Two-pole breakers have two handles that must always move as one. Design the piece that fills the space between them.

Measure from the handles' common pivot axis. Their facing sides are 15.6 mm apart. Each grip is 6 mm thick in the direction of swing and ends at a radius of 21 mm. A 2 mm rivet runs through both handles at a radius of 17.5 mm, and its heads draw them together when it is set. The handles must not lean inward as a result.

They swing 15° either way, and 2° further past OFF. The breaker's face lies 8 mm from the pivot axis. Each handle takes about 12 N, and people often push only one of the two.

It is an indoor product, and fingers touch this part. There are 18 in each panelboard, or 216,000 a year.

If someone pushes one handle, about 12 N has to reach the other. The rivet could carry that, but setting it would pull the handles inward. The tie is therefore a solid spacer exactly 15.6 mm long, which the rivet clamps between them.

Its section is 5.7 x 6.4 mm, slightly thinner than the grips, so no edge stands out beside them. It reaches from a radius of 14.3 to 20.7 mm. Even at 17° its lower edge stays more than 4 mm off the breaker's face.

The hole is 2.1 mm, so that it clears the 2 mm rivet. A hole of 1.97 mm would be 0.03 mm too tight. That would stretch the plastic round it by 1.5%, and glass-filled PBT breaks at about 2%, or sooner along a weld line; setting the rivet swells it further. The tie is held by the clamping alone, and 0.05 mm of play to each side still leaves its edges within the grips.

It is moulded in glass-filled, flame-retardant PBT, which insulates and is stiff enough to be clamped. The mould parts at mid length, where two core pins meet, and the sides taper 0.6° toward both ends.

CAD program (FreeCAD, mm):

```python
"""Handle tie. Origin in its middle. It is riveted between the two handles of a two-pole breaker."""

import math

import FreeCAD as App
import Part
from FreeCAD import Vector

DRAFT = 0.6
POLE_W = 25.2
HANDLE_W = 9.6
HANDLE_T = 6
TIE_PIN_D = 2


def centred(z, width, height, radius):
    """A rounded rectangle's wire at height z, centred on the z axis."""
    x, y = width / 2, height / 2
    cx, cy = x - radius, y - radius
    up = Vector(0, 0, 1)
    return Part.Wire([
        Part.makeLine(Vector(x, -cy, z), Vector(x, cy, z)),
        Part.makeCircle(radius, Vector(cx, cy, z), up, 0, 90),
        Part.makeLine(Vector(cx, y, z), Vector(-cx, y, z)),
        Part.makeCircle(radius, Vector(-cx, cy, z), up, 90, 180),
        Part.makeLine(Vector(-x, cy, z), Vector(-x, -cy, z)),
        Part.makeCircle(radius, Vector(-cx, -cy, z), up, 180, 270),
        Part.makeLine(Vector(-cx, -y, z), Vector(cx, -y, z)),
        Part.makeCircle(radius, Vector(cx, -cy, z), up, 270, 360),
    ])


def drafted(width, height, radius, amount, angle=DRAFT):
    """An extrusion whose walls lean in from z = 0 by the draft angle."""
    inset = amount * math.tan(math.radians(angle))
    bottom = centred(0, width, height, radius)
    top = centred(amount, width - 2 * inset, height - 2 * inset, radius - inset)
    return Part.makeLoft([bottom, top], True, True)


half = (POLE_W - HANDLE_W) / 2
tie = drafted(HANDLE_T - 0.3, 6.4, 1, half)
tie = tie.cut(Part.makeCylinder((TIE_PIN_D + 0.1) / 2, half))  # clears the rivet, since a tight hole could crack
tie = tie.fuse(tie.mirror(Vector(0, 0, 0), Vector(0, 0, 1)))

result = tie
Part.show(result)
```
